Frame and fixed grip of a hand-held locking clamp, 30,000 a year. Datum: the adjusting screw's axis, z toward the jaws, x toward the other handle; mm.

- Screw: M10 × 1.5, entering from below, with at least 10 mm of thread engaged. Its knob and nut need the space below z = 27.
- Link: 6 thick, with a foot of 6 radius centred on the axis, sliding between z = 52 and 79 and leaning out toward +x. It thrusts up to 1.65 kN toward −x and 2.7 kN down the screw. Studs on its sides, 9 over both, must stay captive.
- Moving jaw: plate 6 thick on a 5.85 pin at (22.2, 169.2), with 3.7 kN and about 0.3 side play.
- Fixed jaw: plate 6.3 thick on two 6 mm rivets at (2.4, 185.4) and (1.8, 156.6), flush outside; about 4.1 kN on the upper one.
- Spring: 1 mm wire hook near (−4, 100), pulling 39 N.
- Gloved hands, spatter, rain.

The link's foot needs a hard guide, yet walls that close round its studs must be formed soft. I therefore press one blank of 2.5 mm 16MnCr5 and case-harden it afterwards.

The lower walls curl in to a 6.3 mm slot. The 6 mm link passes through it, and the studs, 9 mm over both, cannot. Inside, the back has a 6.2 mm radius to take the foot's side thrust.

The end is wrapped into a sleeve on the thread's 8.5 mm core, so that the tap cuts full flanks. It gives 12 mm of thread, and its seam is welded.

The deep cheeks stand 6.3 mm apart, which suits both jaw plates. At the pivot they bear 3,700 / (2 × 2.5 × 5.85) = 126 MPa. All holes are drilled after forming so that they line up. The fixed jaw's rivet holes are countersunk on both sides for flush heads.

A 3 mm wide tab, lanced inward from the back at 45°, holds the spring without another piece. Chrome plating keeps off rust.

The part in FreeCAD (millimetres):

```python
"""Fixed handle."""

import FreeCAD as App
import Part
from FreeCAD import Vector

FIXED_SHEET = 2.5
PLATE = 6
SLOT = PLATE + 0.3  # the room for the moving jaw's plate and the link; the fixed jaw's plate, of 1/4 inch strip, fills it and keeps the riveted cheeks off the moving one
CHEEK = SLOT / 2 + FIXED_SHEET
THROUGH = 12  # from the middle plane, past the widest wall
PIVOT_A = (22.2, 169.2)  # the moving jaw's pin
THREAD = 10
PITCH = 1.5
CORE_D = THREAD - PITCH
SLEEVE_R = CORE_D / 2 + FIXED_SHEET  # wrapped to the thread's core, so that the tap cuts full flanks
SLEEVE_Z, SLEEVE_TOP, NECK_TOP, SEAM, BARREL_R = 29.5, 41.5, 50, 0.6, 8.7
FIXED_ROWS = [*[(z, -SLEEVE_R, SLEEVE_R, SLEEVE_R + 0.1) for z in (24, SLEEVE_TOP)], *[(z, -BARREL_R, BARREL_R, 10) for z in (NECK_TOP, 82)],
              (104, -BARREL_R, BARREL_R, 22), (128, -9, 7.6, 36), (149, -10, CHEEK, 40), (202, -12, CHEEK, 40)]
LIP_EDGE = [(10.5, SLEEVE_Z), (10.5, 86)]
CHEEK_EDGE = [(11.6, 104), (15, 122), (22.4, 148.6), (29.8, 171), (25.6, 182.2), (15, 190.7), (2, 195), (-14, 196)]
SHANK_RIVETS = [(2.4, 185.4), (1.8, 156.6)]
TAB_ROOT, TAB_LENGTH, TAB_WIDTH, TAB_LEAN = (-8.5, 103), 10.5, 3, 45  # the spring's tab, lanced inward from the back
RIVET_HOLE = 6
FLUSH_HEAD = 7.6


def row_at(rows, z):
    """The sizes at z, on smooth curves through the rows that stay level where a size repeats."""
    rates = [[(v - u) / (b[0] - a[0]) for u, v in zip(a, b)] for a, b in zip(rows, rows[1:])]
    slopes = [rates[0], *([2 * p * q / (p + q) if p * q > 0 else 0 for p, q in zip(*pair)] for pair in zip(rates, rates[1:])), rates[-1]]
    k = sum(row[0] < z for row in rows[1:-1])
    h = rows[k + 1][0] - rows[k][0]
    t = (z - rows[k][0]) / h
    return [a + (b - a) * t * t * (3 - 2 * t) + h * t * (1 - t) * (p * (1 - t) - q * t) for a, b, p, q in zip(rows[k], rows[k + 1], slopes[k], slopes[k + 1])]


def channel(rows, inset, step=3.5):
    """The round-backed body that a handle is formed over, inset from the handle's outer face."""
    count = round((rows[-1][0] - rows[0][0]) / step)
    sections = []
    for i in range(count + 1):
        z, back, half, front = row_at(rows, rows[0][0] + (rows[-1][0] - rows[0][0]) * i / count)
        r = half - inset
        x0, x1 = back + half, front - half  # the centres of the round ends
        p1, p2, p3, p4 = Vector(x0, r, z), Vector(x1, r, z), Vector(x1, -r, z), Vector(x0, -r, z)
        sections.append(Part.Wire([
            Part.LineSegment(p1, p2).toShape(),
            Part.Arc(p2, Vector(x1 + r, 0, z), p3).toShape(),
            Part.LineSegment(p3, p4).toShape(),
            Part.Arc(p4, Vector(x0 - r, 0, z), p1).toShape(),
        ]))
    return Part.makeLoft(sections, True, False, False, 8)


def fixed_handle(rows, lip_edge):
    """One blank, pressed to a U; its lower walls are curled in to a slot, and its end is wrapped to a sleeve with a welded seam."""
    edge = [Vector(x, -THROUGH, z) for x, z in [lip_edge[-1], *CHEEK_EDGE]]
    curve = Part.BSplineCurve()
    curve.interpolate(edge)
    lines = Part.makePolygon([
        edge[-1],
        Vector(CHEEK_EDGE[-1][0], -THROUGH, SLEEVE_Z),
        Vector(lip_edge[0][0], -THROUGH, lip_edge[0][1]),
        edge[0],
    ])
    side = Part.Face(Part.Wire([curve.toShape(), *lines.Edges])).extrude(Vector(0, 2 * THROUGH, 0))

    # the link's slot
    points = [(0, SLEEVE_TOP), (SLOT / 2, NECK_TOP - 4), (SLOT / 2, 100), (-SLOT / 2, 100), (-SLOT / 2, NECK_TOP - 4), (0, SLEEVE_TOP)]
    link_slot = Part.Face(Part.makePolygon([Vector(0, y, z) for y, z in points])).extrude(Vector(THROUGH, 0, 0))

    # the seam
    r = 3 * SEAM / 2
    points = [(r, 0), (0, r), (-r, 0), (0, -r), (r, 0)]
    seam = Part.Face(Part.makePolygon([Vector(SLEEVE_R + SEAM / 2 + x, y, SLEEVE_Z - 5) for x, y in points]))
    seam = seam.extrude(Vector(0, 0, NECK_TOP - SLEEVE_Z))

    bore = Part.makeCylinder(THREAD / 2, NECK_TOP - SLEEVE_Z, Vector(0, 0, SLEEVE_Z))
    pivot = Part.makeCylinder(RIVET_HOLE / 2, 2 * THROUGH, Vector(PIVOT_A[0], -THROUGH, PIVOT_A[1]), Vector(0, 1, 0))
    body = channel(rows, 0).cut(channel(rows, FIXED_SHEET)).common(side)
    for tool in (link_slot, seam, bore, pivot):
        body = body.cut(tool)

    hole_r, head_r = RIVET_HOLE / 2, FLUSH_HEAD / 2
    neck = CHEEK - (head_r - hole_r)  # where the 90 degree countersink meets the hole
    mouth_r = hole_r + THROUGH - neck  # the countersink runs on, clear of the cheek
    points = [(0, -THROUGH), (mouth_r, -THROUGH), (hole_r, -neck),
              (hole_r, neck), (mouth_r, THROUGH), (0, THROUGH), (0, -THROUGH)]
    for x, z in SHANK_RIVETS:
        profile = Part.Face(Part.makePolygon([Vector(x + u, v, z) for u, v in points]))
        rivet = profile.revolve(Vector(x, 0, z), Vector(0, 1, 0), 360)
        body = body.cut(rivet)
    return body


# the window, then its tab
root = Vector(TAB_ROOT[0], 0, TAB_ROOT[1])
window = Part.makeBox(
    2 * FIXED_SHEET, TAB_WIDTH, TAB_LENGTH, Vector(-FIXED_SHEET / 2, -TAB_WIDTH / 2, -TAB_LENGTH)
).translated(root)
tab = (
    Part.makeBox(FIXED_SHEET, TAB_WIDTH, TAB_LENGTH, Vector(0, -TAB_WIDTH / 2, -TAB_LENGTH))
    .rotated(Vector(0, 0, 0), Vector(0, 1, 0), -TAB_LEAN)
    .translated(root)
)

result = fixed_handle(FIXED_ROWS, LIP_EDGE).cut(window).fuse(tab)
Part.show(result)
```
